- Job: closes the tail of a pool robot under its shell, lets water drain out and keeps fingers off two drain flaps.
- Datum: robot's midplane x = 0, middle between the axles y = 0 (rearward positive), pool floor z = 0.
- Above: the shell ends at z 74. Its wheel arch, radius 62.5 about y 110, z 69.5, should run on into this part.
- Shelf of the chassis: underside at z 70, with pilots for 2.9 mm screws from below at x ±53.9, y 159.
- Side walls: seats at y 155, with pilots for 2.9 mm screws from behind at x ±152, z 38.
- Chassis in front of this part: its underside rises from y 124, z 14 to y 145.6, z 36, then stands upright at y 146 up to the shelf. The shelf's edge is at y 169.4. The side walls' rims have radius 59 about y 110, z 69.5.
- Drain flaps: outer face y 147.5, x ±61 to ±137, z 37 to 69. Their lower edges need 4 mm to swing.
- Tracks run outside x ±161 and reach y 179.5, so they take the weight if the robot stands on its tail.
- Chlorinated water and sun; 20,000 a year.

The part is a thin visible cover in sun and pool water, so I mould it in ASA with a 2.5 mm wall. It follows the 62.5 mm arch at its ends and top. Between them a panel is set back to radius 56.5.

Eighteen slots at 15.4 mm pitch, with draft 7.2 mm wide at the lower edge and 7.8 mm at the top, let the water out. They run straight rearward, so a two-plate mould that opens that way forms them without slides. They are open at the lower edge, which leaves bars 8.2 mm wide there, 7.6 mm at the top and about 55 mm long as free fingers. A rail behind them at z 30.5 to 32.5 ties them together. It lies below the flaps, which keep about 5 mm to swing. The slots keep out a 12 mm test finger, and the 8.6 mm test finger for children too. Slots 1 mm wider would be 8.8 mm at the top, where a child's finger could get in and touch the flaps, and would miss this need. The 5.5 mm heads of the upright screws still pass through the slots.

Two tongues with slots open to the front slide under the shelf for the upright screws. A lip along the shelf's edge covers the joint. The top of the recess is at z 67.6, so that the step at the panel's top takes in the lip, and the two together are 2.6 mm thick. With the recess 1.1 mm lower, the lip would lie on the step, and the two would be 3.7 mm thick behind a visible face, which is likely to show a sink line. The rear screws sit in pockets at the ends.

The part in CadQuery (millimetres):

```python
"""Rear grille."""

import math
import cadquery as cq

DRAFT = 0.6  # degrees
SEAM = 0.1
CLEAR = {2.9: 3.3, 3.5: 4, 4.2: 4.6}  # thread-forming screw: its clearance hole
WHEEL_Y, WHEEL_Z = 110, 69.5
BODY_X, ARCH_R, SEAM_Z = 159, 62.5, 74
GRILLE_R, GRILLE_X, GRILLE_END = 56.5, 142, 129.2
SLOTS, SLOT_W, SLOT_PITCH, SLOT_TOP = 18, 7, 15.4, 56  # with draft, still too narrow for a child's test finger of 8.6
RAIL_Y, RAIL_Z = 143.6, (30.5, 32.5)  # it ties the grille's bars together from behind
GRILLE_SCREW = (152, 38, 155)  # x, z, and the y of its seat
CHANNEL_X, CHANNEL_Y = 3.5 * SLOT_PITCH, 159  # the grille's two upright screws
SHELF_Z = 70
ALONG_Y = cq.Plane(origin=(0, 0, 0), xDir=(-1, 0, 0), normal=(0, 1, 0))  # sketch (-x, z), heights are y


def outline(u0, u1, v0, v1, r, inset, height):
    """A closed rectangular wire with corner radius r, its sides moved inward by inset."""
    u0, u1, v0, v1 = u0 + inset, u1 - inset, v0 + inset, v1 - inset
    plane = cq.Workplane(ALONG_Y).workplane(offset=height)
    if not r:
        return plane.moveTo((u0 + u1) / 2, (v0 + v1) / 2).rect(u1 - u0, v1 - v0).val()
    r -= inset
    return (
        plane.moveTo(u0 + r, v0)
        .lineTo(u1 - r, v0)
        .tangentArcPoint((r, r))
        .lineTo(u1, v1 - r)
        .tangentArcPoint((-r, r))
        .lineTo(u0 + r, v1)
        .tangentArcPoint((-r, -r))
        .lineTo(u0, v0 + r)
        .tangentArcPoint((r, -r))
        .close()
        .val()
    )


def slab(u0, u1, v0, v1, start, end, draft=DRAFT, r=0, inset=0.0):
    """A prism over a rectangle from y start to end; it narrows toward end by the draft."""
    taper = abs(end - start) * math.tan(math.radians(draft))
    first = outline(u0, u1, v0, v1, r, inset, start)
    last = outline(u0, u1, v0, v1, r, inset + taper, end)
    return cq.Workplane(obj=cq.Solid.makeLoft([first, last], True))


def drum(r, x):
    """A cylinder about the wheels' axis, from -x to x."""
    return cq.Workplane("YZ").workplane(offset=-x).moveTo(WHEEL_Y, WHEEL_Z).circle(r).extrude(2 * x)


def grille_body(depth=0.0):
    """The tail below the seam: the arch's radius at the ends and top, and a recessed panel between."""
    recess = slab(-GRILLE_X, GRILLE_X, -30, SEAM_Z - 6.4, 180, 100, 1, r=8, inset=-depth)  # so high that the step over it takes in the lip
    recess = recess.cut(drum(GRILLE_R - depth, 200))
    return drum(ARCH_R - depth, BODY_X + 5 + depth).cut(recess)


def grille_pockets(wall=0.0):
    """Screw pockets in the grille's ends, or the walls round them."""
    x, z, seat = GRILLE_SCREW
    pocket = slab(x - 4.2, x + 12, z - 5, z + 5, seat + 2.5 - wall, 180, -1, r=2, inset=-wall)
    return pocket.mirror("YZ", union=True)


grille = (
    grille_body()
    .cut(grille_body(2.5))
    .intersect(slab(-BODY_X, BODY_X, 0, SEAM_Z - SEAM, 175, GRILLE_END, -0.5))
)

walls = (
    grille_pockets(2.5)
    .intersect(grille_body(1))
    .intersect(slab(-BODY_X, BODY_X, 0, 200, 175, GRILLE_END, -0.5))
)
grille = grille.union(walls)

# tongues for the upright screws
tongue = slab(CHANNEL_X - 7, CHANNEL_X + 7, SHELF_Z - 2.5, SHELF_Z, 171, CHANNEL_Y - 4)
grille = grille.union(tongue.mirror("YZ", union=True))

# a lip under the shelf's edge
grille = grille.union(slab(-GRILLE_X, GRILLE_X, SHELF_Z - 2, SHELF_Z, 171, 166))

# screw pockets and their holes
x, z, seat = GRILLE_SCREW
screw_holes = (
    cq.Workplane(ALONG_Y)
    .workplane(offset=seat - 1)
    .pushPoints([(-x, z), (x, z)])
    .circle(CLEAR[2.9] / 2)
    .extrude(5)
)
grille = grille.cut(grille_pockets()).cut(screw_holes)

# slots
for k in range(SLOTS):
    u = SLOT_PITCH * (k - (SLOTS - 1) / 2)
    grille = grille.cut(slab(u - SLOT_W / 2, u + SLOT_W / 2, 0, SLOT_TOP, 120, 180, -0.5, r=1.5))

channel = slab(CHANNEL_X - 3.6, CHANNEL_X + 3.6, SLOT_TOP + 2, SHELF_Z - 4.6, 150, 170, -0.5)
grille = grille.cut(channel.mirror("YZ", union=True))

# rail
rail = slab(-GRILLE_X - 1, GRILLE_X + 1, *RAIL_Z, 156, RAIL_Y, 1).intersect(grille_body(2.3))
grille = grille.union(rail)

# open slots for the upright screws
screw_slots = (
    cq.Workplane("XY")
    .workplane(offset=SHELF_Z - 3)
    .pushPoints([(s * CHANNEL_X, (150 + CHANNEL_Y + 1.65) / 2) for s in (-1, 1)])
    .rect(2 * 1.65, CHANNEL_Y + 1.65 - 150)
    .extrude(4)
    .edges("|Z")
    .fillet(1.6)
)
grille = grille.cut(screw_slots)

result = grille
```
